A contactor's 24 V coil, 750 turns of 0.28 mm wire (0.31 over the enamel), needs a former that also guides the hand slider in front of it. Sizes run from the coil's axis and forward from the chassis seat, which is 24.6 by 20.8 mm and has four claws that snap over the sides. An E-core's 9 by 12 mm centre leg enters from the front and ends 7.3 forward; its outer legs stand 21 mm apart, and its back lies 21.2 forward. The moving core's centre leg, of the same section, runs in the bore from behind, up to 7.2 forward. Two 4 mm return springs press from behind, 10.2 left and right. The slider moves vertically, 10.8 left and 21.2 forward, and must click between off and automatic, 3.8 mm apart. Its front plate lies 7.7 further forward, and a load left of its middle presses it back with up to 14.7 N. A 2.4 mm push rod passes 18 below on its line. A status flag pivots on the right, 6.6 up and 23.8 forward. The moving core's carrier has an arm that runs 2.9 mm forward and back through the track, level with the axis, and needs guiding there: its neck is 2 mm wide and 4 high, with its outer face 18.2 left. The arm's 2 mm follower, which loads the slider, reaches in to 13.3 left and must pass through the track at assembly. The slider's 2.8 mm spring stands on the slider's line, 27.3 forward, and its upper end, 21 up, must not slip out backward. Make 200,000 a year.

Coil former and slider track are one moulding, so the slider's position relative to the magnet depends on a single part. Glass-filled PBT takes up little moisture, so the running clearances last.

The winding space is 18.5 mm long and 4.4 mm deep above and below the tube. A layer holds 58 turns, 58 × 0.31 = 18 mm, and 13 layers take 13 × 0.31 = 4 mm. The flanges, 20.6 mm high, leave 0.2 mm to each outer leg of the core. The tube's wall is about 1 mm, to leave room for copper. Its bore has draft from both ends, since the mould halves meet inside it; two slides form the winding space.

The track continues the front flange to the left. Two runners, 7.6 mm high, support the slider's plate so that the off-centre load can't cock it. A bump 1.7 mm high gives the click. Pegs of 2.8 mm centre the return springs, and a 2 mm pin carries the flag.

The model, in CadQuery:

```python
"""Bobbin.

x runs forward, with the chassis seat at 33.8; y runs to the right, with the coil's axis at 2; z runs up from that axis.
"""

import cadquery as cq

BOTH = (1, -1)
WALL = 1.2
DRAFT = 0.55
PLAY = 0.2
SLIP = 0.1
HALF = 17.9
NOSE = 22.5
CEILING = 64.2
MID = 2
CARRIER_T = 4
ARM_Y = 16.2
ARM_NECK = 2
STACK = 12
CENTRE_LEG = 9
TRACK = 55
TRACK_EDGE = -15.8
FLANGE_X = 33.8
WINDING_X = (35, 53.5)
FLANGE = (24.4, 20.6)
TUBE = (14.7, 11.8)
TUBE_R = 1.6
ROOT_R = 0.55
BORE_PLAY = 0.7
RETURN_Y = (MID - 10.2, MID + 10.2)
FLAG_X = 57.6
FLAG_Y = (11.9, 16.1)
FLAG_Z = 6.6
FLAG_PIN = 2
LEVER_Y = -8.8
AUTO = 3.8
SOLE_W = 4.4
SLIDER_FACE, RAMP_Y, RUNNER_Z = CEILING - 0.3, -13.9, (5.9, 16.5)
FOLLOWER_D = 2
FINGER_Z = 9.1
BUMP = 1.7
SLIDER_SPRING_X = 61.1
BUMP_SHAPE = [(0, 0.2), (0.8, 0.9), (BUMP, 2.35), (0.9, 3.25), (0, AUTO - 0.2)]  # a ramp from O, a shoulder at auto
ROD_Z = -18
ROD_D = 2.4
SPRING_PEG = 2.8


def span(middle, size):
    return middle - size / 2, middle + size / 2


def symmetric(points):
    """Half an outline, completed about its first axis."""
    return points + [(a, -b) for a, b in reversed(points)]


def facing(x, y=0, z=0):
    """The workplane at x[0] that looks toward x[1]."""
    return cq.Workplane(cq.Plane(origin=(x[0], y, z), xDir=(0, 1, 0), normal=(x[1] - x[0], 0, 0)))


def block(x, y, z, draft=0):
    """A rib or pocket that narrows from x[0] to x[1]."""
    plane = facing(x, sum(y) / 2, sum(z) / 2)
    return plane.rect(abs(y[1] - y[0]), abs(z[1] - z[0])).extrude(abs(x[1] - x[0]), taper=draft)


def peg(x, y, z, d):
    """A peg or hole from x[0] to x[1]."""
    return facing(x, y, z).circle(d / 2).extrude(abs(x[1] - x[0]))


def profile(points, y):
    """An outline in x and z, extruded from y[0] to y[1]."""
    return cq.Workplane("XZ", origin=(0, y[0], 0)).polyline(points).close().extrude(y[0] - y[1])


guide, right, end = SOLE_W / 2 + 0.15, LEVER_Y + 3.3, NOSE - 1.5

# Half of the flanges and the tube, which fall away to the side for draft, and its mirror image
outline = symmetric([(0, -TUBE[1] / 2), (TUBE[0] / 2, 0.07 - TUBE[1] / 2)])
tube = cq.Sketch().polygon(outline + outline[:1]).vertices(">X").fillet(TUBE_R)
bobbin = facing((FLANGE_X, TRACK), MID).placeSketch(tube).extrude(TRACK - FLANGE_X)
for back, face, fall in ((FLANGE_X, WINDING_X[0], -0.12), (TRACK, WINDING_X[1], 0.12)):
    bobbin = bobbin.union(
        cq.Workplane("XY", origin=(0, MID, 0))
        .polyline([(back, 0), (face, 0), (face + fall, FLANGE[0] / 2), (back, FLANGE[0] / 2)])
        .close()
        .extrude(FLANGE[1] / 2, both=True)
    )
# The tube's roots on both flanges
roots = cq.selectors.BoxSelector(
    (FLANGE_X, MID + 1, -TUBE[1] / 2), (TRACK, MID + TUBE[0] / 2 + 1, TUBE[1] / 2)
)
bobbin = bobbin.edges("not |X").edges(roots).fillet(ROOT_R)
bobbin = bobbin.mirror("XZ", (0, MID, 0), union=True)

bore = cq.Sketch().rect(STACK + BORE_PLAY, CENTRE_LEG + BORE_PLAY).vertices().fillet(ROOT_R)
for x in ((FLANGE_X, TRACK), (TRACK, FLANGE_X)):
    bobbin = bobbin.cut(facing(x, MID).placeSketch(bore).extrude((TRACK - FLANGE_X) / 2, taper=DRAFT))
for y in RETURN_Y:
    bobbin = bobbin.union(peg((FLANGE_X, FLANGE_X - 2), y, 0, SPRING_PEG))

# The slider's track lies in the flange's plane, clear of the winder's wire; it guides the carrier's arm and the push rod
bobbin = (
    bobbin.union(block((WINDING_X[1] + 0.12, TRACK), (TRACK_EDGE, right), (-end, end)))
    .cut(block((WINDING_X[1], TRACK), (-HALF, ARM_NECK - ARM_Y + SLIP), span(0, CARRIER_T + PLAY)))
    .cut(block((WINDING_X[1], TRACK), (-HALF, LEVER_Y - guide + 0.1), span(0, FOLLOWER_D + 2 * PLAY)))
    .cut(peg((TRACK, WINDING_X[1]), LEVER_Y, ROD_Z, ROD_D + 0.3))
)
# Guides for the sole, two runners on which the slider's plate bears so that it can't cock, detent and spring rest
bobbin = bobbin.union(block((TRACK, TRACK + 1.5), (LEVER_Y + guide, right), (-end, end)))
bobbin = bobbin.union(
    block((TRACK, TRACK + 1.5), (RAMP_Y - PLAY - 1, RAMP_Y - PLAY), (-end, -CARRIER_T / 2 - 0.5))
)
(start, finish), outer = RUNNER_Z, right - LEVER_Y
runner = [(outer, start), (outer, finish), (guide, finish), (guide, start + 1), (guide + 0.3, start)]
for side in BOTH:
    bobbin = bobbin.union(
        facing((TRACK, CEILING), LEVER_Y)
        .polyline([(side * y, z) for y, z in runner][::side])
        .close()
        .extrude(SLIDER_FACE - WALL - SLIP - TRACK, taper=DRAFT)
    )
bobbin = bobbin.union(
    profile([(TRACK + x, FINGER_Z + z) for x, z in BUMP_SHAPE], span(LEVER_Y, 2 * guide + 0.4))
)
bobbin = bobbin.union(
    block((TRACK, SLIDER_SPRING_X - 2.1), span(LEVER_Y, 2.6), (end - 0.9, end), draft=DRAFT)
)

# The status flag's pivot
bobbin = bobbin.union(
    block((TRACK, FLAG_X + 1.8), (FLAG_Y[0] - 1.6, FLAG_Y[0] - SLIP), span(FLAG_Z, 3.6), draft=DRAFT)
)
bobbin = bobbin.union(
    cq.Workplane("XZ", origin=(FLAG_X, FLAG_Y[0] - 0.5, FLAG_Z))
    .circle(FLAG_PIN / 2)
    .extrude(FLAG_Y[0] - FLAG_Y[1])
)

result = bobbin
```
